This part guides the M8 x 35 thumb screw that keeps a drone's spray tank from lifting, and 6,000 are needed a year. Measured inward from the outer flank of a 25 mm wide box beam, it crosses a 12 mm reamed hole in two 2.5 mm walls and must end by 26 mm, where the tank's socket begins; power leads inside the beam leave a 14 mm wide passage. The screw's head tightens outside on a 16 mm spring washer, its tip must stand about 7.5 mm deep in the tank's socket, and a rough road puts 318 N across that tip, amid farm chemicals and frequent hand use.

A thread in a 2.5 mm aluminium wall would have only two turns, and hand use would wear it. I turn a bush from 303 stainless bar and bond it through both walls, which also keeps the screw's thread off the leads.

The body is 12 mm across and ends flush with the inner flank at 25 mm. An 18 x 1 mm flange outside gives the spring washer a hard seat, so the tightening force closes within the bush and does not squeeze the hollow beam.

The M8 thread fills the inner 16 mm, and the mouth is opened to 8.5 mm to lead the screw in. Once the tip is drawn back flush with the inner flank, 1 mm clear of the tank's socket, the screw still has 16 / 1.25 = 12.8 turns before it falls out.

The tip's load acts about 6 mm beyond the inner wall's middle. That wall takes 318 x 28.5 / 22.5 = 403 N, or 13 MPa over 12 x 2.5 mm.

CAD program (build123d, mm):

```python
"""Beam bush. Bonded through both walls of the beam, its flange outside on z = 0. It carries the tank's thumb screw, and keeps the leads off the thread."""

from collections import namedtuple
from math import radians, tan
from build123d import *

beam_w = 25
thumb_d = 8
beam_bush_d, beam_bush_flange, beam_bush_bore, beam_bush_thread = 12, (18, 1), 8.5, 16
Z = Vector(0, 0, 1)
Drilled = namedtuple("Drilled", "at along d depth tap tap_depth sink ream", defaults=(0, 0, 0, 0))


def turning(corners):
    return 1 if sum(a[0] * b[1] - b[0] * a[1] for a, b in zip(corners, [*corners[1:], corners[0]])) > 0 else -1


def outline(corners, plane=Plane.XY):
    """A polygon; a corner with a third number is rounded to that radius."""
    with BuildSketch(plane) as sketch:
        Polygon(*[c[:2] for c in corners[::turning(corners)]], align=None)
        for c in corners:
            if len(c) > 2 and c[2]:
                fillet(sketch.vertices().sort_by_distance((c[0], c[1], 0))[0], c[2])
    return sketch.sketch


def half_section(corners):
    """Radius and height of a round piece, for a revolve about z."""
    return outline(corners, Plane.XZ)


def drill(holes):
    """Cuts drilled, reamed, tapped and countersunk holes from the part being built."""
    tools = []
    for h in holes:
        point = h.d / 2 / tan(radians(59))
        mouth = (h.tap or h.ream or h.d) / 2
        side = [(h.sink / 2, 0), (mouth, h.sink / 2 - mouth)] if h.sink else [(mouth, 0)]
        side += [(mouth, h.tap_depth), (h.d / 2, h.tap_depth), (h.d / 2, h.depth - point)] if h.tap else [(mouth, h.depth - point)]
        side += [(h.d / 2, h.depth - point)] if h.ream else []
        section = Face(Wire.make_polygon([(r, 0, z) for r, z in [(0, 0), *side, (0, h.depth)]]))
        tools.append(Solid.revolve(section, 360, Axis.Z).moved(Plane(Vector(h.at), z_dir=Vector(h.along)).location))
    add(tools, mode=Mode.SUBTRACT)


beam_bush_outside = [(beam_bush_d / 2 - 0.5, -beam_w), (beam_bush_d / 2, 0.5 - beam_w), (beam_bush_d / 2, 0), (beam_bush_flange[0] / 2, 0), (beam_bush_flange[0] / 2, beam_bush_flange[1])]
beam_bush_mouth = Drilled((0, 0, beam_bush_flange[1]), -Z, beam_bush_bore, beam_bush_flange[1] + beam_w - beam_bush_thread + 0.3 * beam_bush_bore)

with BuildPart() as bush:
    revolve(half_section([(thumb_d / 2, -beam_w), *beam_bush_outside, (thumb_d / 2, beam_bush_flange[1])]), Axis.Z)
    drill([beam_bush_mouth])

result = bush.part
```
